This is the contact of a ten-way ribbon cable header, 2 x 5 at 2.54 mm pitch. Heights are in mm from the circuit board's top face.

The plug, to IEC 60603-13, takes 0.64 square posts standing from the shroud's floor at 6.7 up to 12.4. The shroud is glass-filled PBT and is loaded from above. Each place has a pocket 1.0 x 0.92 from the floor down to a step at 5.5, then a 0.64 square hole down to 3.6. The board is 1.6 thick with 1.1 plated holes and has 5 free beneath it.

Plugging and unplugging take about 30 N over all ten contacts. Nothing else fastens the shroud to the board, and a locked plug pulls on the shroud when its cable is tugged.

Each contact carries 1 A at 125 V, in cabinet air at -20 to +50 °C, and is bare while unplugged. Ten a module makes 200,000 a year.

Each contact has to carry current, stay put under the plug and tie the shroud to the board. Brass conducts well and can be upset cold, so I head it from wire; at 200,000 a year that pays for the dies. Gold over nickel keeps the bare posts from tarnishing.

Post and tail are 0.64 mm square, or 0.41 mm², so 1 A gives 2.4 A/mm². Between them is a round collar 1.0 mm across and 1.2 mm high. It is squeezed by 0.08 mm across the pocket's narrow side and ends flush with the floor. A short cone at its lower edge starts the press.

The collar rests on the step. One contact's share of the plugging force, 3 N on about 0.23 mm², presses the plastic with 13 MPa. Once the tail is soldered, the same collar stops the shroud from lifting.

The tail reaches 1.9 mm below the board for the solder. Both ends taper to 0.3 mm over their last millimetre, to find the holes and the plug's contacts.

The part in OpenSCAD (millimetres):

```openscad
// Pin.

$fn = 96;

TAIL = 3.5;
FLOOR = 6.7;
PIN = 0.64;
PIN_TOP = 12.4;
PIN_POINT = 0.3;
PIN_WIRE = 0.9;
COLLAR_D = 1;
COLLAR_H = 1.2;

eps = 0.01;

// Header pin wire: both ends are pointed all round.
module wire() {
    point = PIN_POINT / 2;
    wire = PIN_WIRE / 2;
    rotate_extrude()
        polygon([[0, -TAIL], [point, -TAIL], [wire, 1 - TAIL],
                 [wire, PIN_TOP - 1], [point, PIN_TOP], [0, PIN_TOP]]);
}

// A collar holds the shroud down.
module collar() {
    seat = FLOOR - COLLAR_H;
    rotate_extrude()
        polygon([[0, seat], [PIN_WIRE / 2, seat], [COLLAR_D / 2, seat + 0.2],
                 [COLLAR_D / 2, FLOOR], [0, FLOOR]]);
}

module rounded_square(size, r) {
    offset(r = r)
        square(size - 2 * r, center = true);
}

union() {
    // post and tail are square
    intersection() {
        wire();
        translate([0, 0, -TAIL - eps])
            linear_extrude(TAIL + PIN_TOP + 2 * eps)
                rounded_square(PIN, 0.05);
    }
    collar();
}
```
